- The hinge pin on which a floor robot's sprung wheel arm swings through 23°.
- Datum: inside face of the inner bracket wall; distances run outward along the pin, in mm.
- Bracket: two plastic walls, from -2 to 0 and from 33 to 35, each with a 4.2 bore. The pin turns in them.
- Arm: a glass-filled nylon hub from 0.3 to 32.7. Its bore is 3.95 from 25 to 27 and opens slightly from there outward; this part must hold the pin. Further in, the bore widens from 4.3 to 4.8.
- The pin is pushed in from outside, through wall, hub and wall.
- Load: 24 N from the spring and 12 N of wheel thrust in one direction, 7 N across it.
- Household dust and damp. 200,000 a year.

Spring and thrust add to 36 N, and with 7 N across them the pin carries 37 N. Taken at the middle of a 35 mm span, that bends it with 37 × 35 / 4 = 324 N mm. A 4 mm pin has a section modulus of 6.3 mm³, so the stress is 52 MPa, low for drawn steel wire.

The walls span 37 mm. A length of 40 mm lets the pin stand out 1.5 mm on each side, so it bears on the full wall even if it sits a little off centre. Both ends have a 0.4 mm chamfer that finds the three bores in turn.

It needs no head, because the arm's 3.95 mm bore grips it, over a short knurl. At 200,000 a year the pin is cut from wire, and sized and chamfered in one blow. Zinc plating keeps off rust.

CAD program (CadQuery, mm):

```python
"""Pivot pin. z runs outward from its inner end, which lies at -3.5 from the brief's datum."""

import cadquery as cq

PIVOT_D = 4
PIVOT_L = 40


def turned(profile):
    """A body of revolution about z, from (radius, z) corners."""
    return cq.Workplane("XZ").polyline(profile).close().revolve(360, (0, 0, 0), (0, 1, 0))


def pin_profile(d, length):
    return [(0, 0), (0.4 * d, 0), (d / 2, 0.1 * d), (d / 2, length - 0.1 * d), (0.4 * d, length), (0, length)]


pin = turned(pin_profile(PIVOT_D, PIVOT_L))  # drawn plain; the knurl goes where the arm grips it, from z = 28.5 to 30.5

result = pin
```
